- Rear cheek of the yoke from which a biped's leg hangs. It joins the hip's roll servo to the torso.
- Datum: roll axis; x toward the robot's middle, y up.
- Servo horn: lies on the outer face, with a 6.9 mm hub through the cheek and four M1.6 threads at (±5, ±2.5). Its screws come from the inner face, where the servo needs flush heads.
- Torso: a block, x = -1.5 to 8.5 and y = 10.9 to 16.9, has M2 threads in its end at (0.5, 13.5) and (6.5, 13.5).
- Torque: 0.6 N m when the servo stalls.
- The left and right hips each need one, mirrored: 200 a year in all.

Everything this cheek touches lies in two parallel planes, so it is a flat plate of 6061-T6, 1.5 mm thick. It is laser cut and its holes are finished in a jig.

Left and right hips need mirrored cheeks. All six screw holes are countersunk on both faces, so the same plate is simply turned over, and one kind is made instead of two.

The hub hole is 7 mm and centres the horn. At stall, each horn screw carries 600 / (4 x 5.6) = 27 N. The torso screws are only 6 mm apart and take 600 / 6 = 100 N each, which presses on the 0.5 mm of straight hole between the countersinks with at most 100 / (2 x 0.5) = 100 MPa, under half of yield.

The top edge is at y = 15.7, inside the block's height. The outline runs out to x = -15.5 on the outer side.

CAD program (OpenSCAD, mm):

```openscad
// Rear shield.

$fn = 96;
eps = 0.01;

M16_CLEAR = 1.8;
M2_CLEAR = 2.2;
M16_SINK = 2.6;
M2_SINK = 3.2;
SHEET = 1.5;
LEAD_IN = 0.3;
HORN_PATTERN = [10, 5];
HUB_HOLE = 7;
SHIELD = [[10.7, 15.7, 1.5], [-4, 15.7, 3], [-15.5, 11.7, 1], [-15.5, 8, 1], [-7.3, -5.3, 1.5], [8, -6.5, 1.5]];
SHIELD_SCREWS = [[0.5, 13.5], [6.5, 13.5]];

function xy(p) = [p[0], p[1]];
function unit(v) = v / norm(v);

// Centre of the arc that rounds corner p between its neighbours a and b.
function arc_centre(a, p, b) =
    let (u = unit(xy(a) - xy(p)), v = unit(xy(b) - xy(p)))
    xy(p) + (u + v) * p[2] / abs(u[0] * v[1] - u[1] * v[0]);

// A convex polygon from [x, y, corner radius].
module rounded(corners) {
    n = len(corners);
    hull()
        for (i = [0 : n - 1])
            translate(arc_centre(corners[(i + n - 1) % n], corners[i], corners[(i + 1) % n]))
                circle(r = corners[i][2]);
}

// A through hole with a 90 degree countersink at each end.
module sunk_hole(d, sink, t) {
    depth = (sink - d) / 2;
    rotate_extrude()
        polygon([
            [0, -t / 2 - eps],
            [sink / 2 + eps, -t / 2 - eps],
            [d / 2, -t / 2 + depth],
            [d / 2, t / 2 - depth],
            [sink / 2 + eps, t / 2 + eps],
            [0, t / 2 + eps]
        ]);
}

// Plates are countersunk on both faces, so that one plate serves left and right.
module screw_holes(points, d, sink, t) {
    for (p = points)
        translate(p)
            sunk_hole(d, sink, t);
}

// A reamed hole with a lead-in at each end.
module bore(d, t) {
    sunk_hole(d, d + 2 * LEAD_IN, t);
}

module horn_seat(t) {
    bore(HUB_HOLE, t);
    horn_points = [for (i = [-1, 1], j = [-1, 1]) [i * HORN_PATTERN[0] / 2, j * HORN_PATTERN[1] / 2]];
    screw_holes(horn_points, M16_CLEAR, M16_SINK, t);
}

// One cheek of a yoke: it carries the horn.
module rear_shield() {
    difference() {
        linear_extrude(height = SHEET, center = true)
            rounded(SHIELD);
        horn_seat(SHEET);
        screw_holes(SHIELD_SCREWS, M2_CLEAR, M2_SINK, SHEET);
    }
}

rear_shield();
```
